Half of one roller row in a 100 mm omni wheel; the same shell must serve on both wheel faces. Datums: the axle, and the plane of the roller pins, where an inner shell meets it.

- Nine rollers, 40° apart, axes tangential and 40.5 mm from the axle; 19 mm across, 19.6 long over their bushes. Pins 3 x 26 mm, half in each shell.
- Twelve M4 bolt places on a 48 mm circle, the first in line with a spoke. Those at 0, 120 and 240° take heads (7 x 4 mm), the rest nuts (7 mm across flats, 3.2 high). Seats 2.2 mm above the pin plane; nuts must stay put.
- The inner shell has sockets 7.05 mm wide and 3.25 deep round the three head places.
- Hub: flange 56.8 mm, seated 6.4 above the pin plane; spigot 27.9 mm.
- Up to 40 N on one roller.
- Straight-pull mould; 8,000 a year.

Parting the row at the pin plane makes every pin seat an open half-round groove, so a straight-pull mould can form it. I use PA6-GF30 for stiff spokes.

The roller gaps are 20 mm wide, 0.2 more than the bush at each end, and their floors lie 0.6 mm below the rubber. Cones at the seats' ends centre the pins. Spoke tips stop at 46.5 mm, clear of the floor.

Three round pockets take heads and nine hexagonal ones take nuts, so one shape suits either face. Three crush ribs grip each nut. Their tips lie on a 6.6 mm circle, because a standard M4 nut may be only 6.78 mm across flats, and from a 6.8 mm circle the smallest could drop out. Each rib bites 0.09 mm into the place of even the smallest nut, and 0.2 mm into that of the largest. A recess 57.5 mm wide and 0.4 deep receives the hub's flange.

Sleeves 6.8 mm across and 3 long surround the three head places and centre the shells. Bolts repeat every 30° and spokes every 40°, so the sleeves enter only where both line up. The back is cored between bosses and 1.6 mm ribs, because a solid disc would sink and warp.

The part in FreeCAD (millimetres):

```python
"""Outer wheel shell."""

import math
import FreeCAD as App
import Part
from FreeCAD import Vector

M3, M4 = 3, 4
NUT = {M3: (5.5, 2.4), M4: (7, 3.2)}  # ISO 4032: across flats, high
WHEEL_D = 100
ROLLERS = 9  # in each of the two rows
ROLLER_PITCH = 360 / ROLLERS
ROLLER_D = 19
ROLLER_AT = (WHEEL_D - ROLLER_D) / 2  # from the axle to a roller's axis
ROW_AT = 10  # from the wheel's middle to a row's plane, where the shells meet
SEAT_D, SEAT_L, SEAT_LEAD = 3.1, 25.8, 1  # half in each shell; a cone at each end takes the pin's chamfer and centres it
SHELL_T = 6.8  # from the seam to the face
SPOKE_R, SPOKE_T, SPOKE_EDGE = 46.5, 5.5, 0.8  # the tip's radius, thickness and rounded edge
SPOKE_ROOT = 31  # where the face starts to fall toward the tip
NOTCH_W, NOTCH_FLOOR, NOTCH_CORNER = 20, 30.4, 2
DIMPLE_FROM, DIMPLE_TO, DIMPLE_DEEP = 33.5, 44.3, 0.7  # the triangle on each spoke
WHEEL_BORE, BORE_CHAMFER = 28, 0.3
RECESS_D, RECESS_DEEP = 57.5, 0.4  # takes the hub's flange
BOLT_CIRCLE, BOLT_HOLE, BOLT_PLACES = 48, 4.5, 12
HEAD_POCKET_D, NUT_POCKET_AF, POCKET_DEEP = 7.6, 7.15, 4.2
NUT_RIB_D, NUT_RIB_GRIP, NUT_RIB_DRAFT = 1, 0.2, 3  # three crush ribs hold a nut in its pocket, even one of 6.78 across flats
COLLAR_R = 29.5  # the inner shells between the rows
SHELL_WALL, SHELL_SKIN, SHELL_RIB = 2.4, 2.6, 1.6  # round the cored rooms
OUTER_BOSS_R = 5.3
ROOM_CORNER = 0.7
ROOM_ROOT = 0.5
SPOKE_CORES, SPOKE_CORE_DEEP = ((38, 2.8), (30.8, 1.6)), 3.4  # radius and diameter, in each spoke and at its root
SLEEVE_D = 6.8
SLEEVE_H = 3
DRAFT, WALL_DRAFT, PEG_DRAFT, RECESS_DRAFT = 1, 2, 5, 10
HEAD_ANGLES = (0, 120, 240)  # the round pockets of the outer face
X, Y, Z = Vector(1, 0, 0), Vector(0, 1, 0), Vector(0, 0, 1)


def tan(degrees):
    return math.tan(math.radians(degrees))


def polar(radius, degrees):
    return radius * math.cos(math.radians(degrees)), radius * math.sin(math.radians(degrees))


def direction(x, y):
    return math.degrees(math.atan2(y, x))


def around(shape, radius, count, start=0):
    """Copies of a shape, evenly spaced round the axle."""
    moved = shape.translated(X * radius)
    return [moved.rotated(Vector(), Z, start + i * 360 / count) for i in range(count)]


def polygon(points):
    return Part.makePolygon(points + points[:1])


def outline(arcs, z):
    """A closed wire of arcs (x, y, radius, from angle, to angle), with straight lines across the gaps."""
    points = [[Vector(x, y, z) + Vector(*polar(radius, angle)) for angle in (start, (start + end) / 2, end)]
              for x, y, radius, start, end in arcs]
    edges = []
    for (start, middle, end), following in zip(points, points[1:] + points[:1]):
        edges.append(Part.Arc(start, middle, end).toShape())
        if end.distanceToPoint(following[0]) > 1e-6:
            edges.append(Part.LineSegment(end, following[0]).toShape())
    return Part.Wire(edges)


def spoke_height(radius):
    return SHELL_T - (SHELL_T - SPOKE_T) * (radius - SPOKE_ROOT) / (SPOKE_R - SPOKE_ROOT)


def notch_outline(z):
    middle = NOTCH_FLOOR + ROLLER_D
    x, y = ROLLER_D - NOTCH_CORNER, NOTCH_W / 2 - NOTCH_CORNER
    radius = NOTCH_CORNER + z * tan(WALL_DRAFT)
    return outline([(middle + x, y, radius, 0, 90), (middle - x, y, radius, 90, 180),
                    (middle - x, -y, radius, 180, 270), (middle + x, -y, radius, 270, 360)], z)


def dimple_outline(z):
    grow = z * tan(RECESS_DRAFT)
    apex = -grow / math.sin(math.radians(ROLLER_PITCH / 2))
    end = DIMPLE_TO - DIMPLE_FROM + grow
    half = (end - apex) * tan(ROLLER_PITCH / 2)
    return polygon([Vector(apex, 0, z), Vector(end, -half, z), Vector(end, half, z)])


def spoked_disc(top):
    """What both shells share: the seam on z = 0, nine spokes, the bore; top closes the section from the spokes' root to the bore."""
    height = top[-1][1]
    mouth = WHEEL_BORE / 2 + height * tan(DRAFT)
    foot = Vector(SPOKE_R, 0, 0)
    tip = Vector(SPOKE_R - SPOKE_T * tan(WALL_DRAFT), 0, SPOKE_T)
    root = Vector(SPOKE_ROOT, 0, SHELL_T)

    # the tip's rounded edge
    down, inward = (foot - tip).normalize(), (root - tip).normalize()
    half = down.getAngle(inward) / 2
    start = tip + down * (SPOKE_EDGE / math.tan(half))
    end = tip + inward * (SPOKE_EDGE / math.tan(half))
    middle = tip + (down + inward).normalize() * (SPOKE_EDGE / math.sin(half) - SPOKE_EDGE)

    section = Part.makePolygon([end, root] + [Vector(r, 0, z) for r, z in top] + [
        Vector(mouth + BORE_CHAMFER, 0, height), Vector(mouth, 0, height - BORE_CHAMFER),
        Vector(WHEEL_BORE / 2, 0, 0), foot, start])
    section = Part.Wire(section.Edges + [Part.Arc(start, middle, end).toShape()])
    disc = Part.Face(section).revolve(Vector(), Z, 360)

    notch = Part.makeLoft([notch_outline(0), notch_outline(ROW_AT)], True, True)
    disc = disc.cut(around(notch, 0, ROLLERS, ROLLER_PITCH / 2))

    dimple = Part.makeLoft([dimple_outline(0), dimple_outline(2 * DIMPLE_DEEP)], True, True)
    dimple.rotate(Vector(), Y, direction(SPOKE_R - SPOKE_ROOT, SHELL_T - SPOKE_T))
    dimple.translate(Vector(DIMPLE_FROM, 0, spoke_height(DIMPLE_FROM) - DIMPLE_DEEP))
    return disc.cut(around(dimple, 0, ROLLERS))


def room_outline(boss, z):
    """A room's plan at height z, between the bosses and ribs at 0 and one pitch."""
    pitch = 360 / BOLT_PLACES
    bolt = BOLT_CIRCLE / 2
    outer = COLLAR_R - SHELL_WALL / 2
    inner = WHEEL_BORE / 2 + SHELL_WALL
    inset = z * tan(DRAFT)
    corner = ROOM_CORNER - inset

    # centres of the rounded corners: collar to boss, boss to rib, rib to bore
    x1 = ((outer - ROOM_CORNER) ** 2 + bolt ** 2 - (boss + ROOM_CORNER) ** 2) / (2 * bolt)
    y1 = math.sqrt((outer - ROOM_CORNER) ** 2 - x1 ** 2)
    y2 = SHELL_RIB / 2 + ROOM_CORNER
    x2 = bolt - math.sqrt((boss + ROOM_CORNER) ** 2 - y2 ** 2)
    x3 = math.sqrt((inner + ROOM_CORNER) ** 2 - y2 ** 2)

    at_collar, at_bore = direction(x1, y1), direction(x3, y2)
    boss_end, boss_start = direction(x1 - bolt, y1), direction(x2 - bolt, y2)
    side = [(x3, y2, corner, at_bore + 180, 270),
            (x2, y2, corner, 270, boss_start + 180),
            (bolt, 0, boss + inset, boss_start, boss_end),
            (x1, y1, corner, boss_end + 180, at_collar + 360)]
    other_side = [(*polar(math.hypot(x, y), pitch - direction(x, y)), radius, pitch - end, pitch - start)
                  for x, y, radius, start, end in reversed(side)]
    return outline(side + [(0, 0, outer - inset, at_collar, pitch - at_collar)]
                   + other_side + [(0, 0, inner + inset, pitch - at_bore, at_bore)], z)


def shell_cores(deep, boss):
    """The hollows on a shell's seam side: twelve rooms between bosses and ribs, the half seats of the roller pins, and two cores in each spoke."""
    room = Part.makeLoft([room_outline(boss, 0), room_outline(boss, deep)], True, True)
    room = room.makeFillet(ROOM_ROOT, [e for e in room.Edges if e.CenterOfMass.z > deep - 0.01])

    length = SEAT_L + 2 * SEAT_LEAD
    seat = Part.makeCylinder(SEAT_D / 2, length, Vector(0, -length / 2, 0), Y)
    seat = seat.makeChamfer(SEAT_LEAD, [e for e in seat.Edges if isinstance(e.Curve, Part.Circle)])

    cores = around(room, 0, BOLT_PLACES)
    cores += around(seat, ROLLER_AT, ROLLERS, ROLLER_PITCH / 2)
    for radius, d in SPOKE_CORES:
        core = Part.makeCone(d / 2, d / 2 - SPOKE_CORE_DEEP * tan(WALL_DRAFT), SPOKE_CORE_DEEP)
        cores += around(core, radius, ROLLERS)
    return cores


def nut_outline(z):
    corner = (NUT_POCKET_AF / 2 + z * tan(DRAFT)) / math.cos(math.radians(30))
    return polygon([Vector(*polar(corner, angle), z) for angle in range(0, 360, 60)])


def outer_shell_skin():
    floor = SHELL_T - RECESS_DEEP
    seat = floor - POCKET_DEEP
    flats, high = NUT[M4]
    heads = [polar(BOLT_CIRCLE / 2, angle) for angle in HEAD_ANGLES]
    nuts = [polar(BOLT_CIRCLE / 2, angle) for angle in range(0, 360, 360 // BOLT_PLACES) if angle not in HEAD_ANGLES]

    nut_pocket = Part.makeLoft([nut_outline(0), nut_outline(POCKET_DEEP)], True, True)
    rib = Part.makeCone(NUT_RIB_D / 2, NUT_RIB_D / 2 - high * tan(NUT_RIB_DRAFT), high)
    nut_pocket = nut_pocket.cut(around(rib, (flats + NUT_RIB_D) / 2 - NUT_RIB_GRIP, 3, 30))
    head_pocket = Part.makeCone(HEAD_POCKET_D / 2, HEAD_POCKET_D / 2 + POCKET_DEEP * tan(DRAFT), POCKET_DEEP)
    bolt_hole = Part.makeCone(BOLT_HOLE / 2, BOLT_HOLE / 2 + seat * tan(DRAFT), seat)

    skin = spoked_disc([(RECESS_D / 2, SHELL_T), (RECESS_D / 2 - RECESS_DEEP * tan(RECESS_DRAFT), floor)])
    pockets = [head_pocket.translated(Vector(x, y, seat)) for x, y in heads]
    pockets += [nut_pocket.translated(Vector(x, y, seat)) for x, y in nuts]
    skin = skin.cut(pockets)
    return skin.cut(around(bolt_hole, BOLT_CIRCLE / 2, BOLT_PLACES))


shell = outer_shell_skin()
shell = shell.cut(shell_cores(SHELL_T - RECESS_DEEP - SHELL_SKIN, OUTER_BOSS_R))

# they enter the inner shell only where pin seats and bolt holes both line up
below = Vector(0, 0, -SLEEVE_H)
sleeve = Part.makeCone(SLEEVE_D / 2 - SLEEVE_H * tan(PEG_DRAFT), SLEEVE_D / 2, SLEEVE_H, below)
sleeve = sleeve.cut(Part.makeCone(BOLT_HOLE / 2 + SLEEVE_H * tan(DRAFT), BOLT_HOLE / 2, SLEEVE_H, below))
shell = shell.fuse(around(sleeve, BOLT_CIRCLE / 2, len(HEAD_ANGLES)))

result = shell.removeSplitter()
Part.show(result)
```
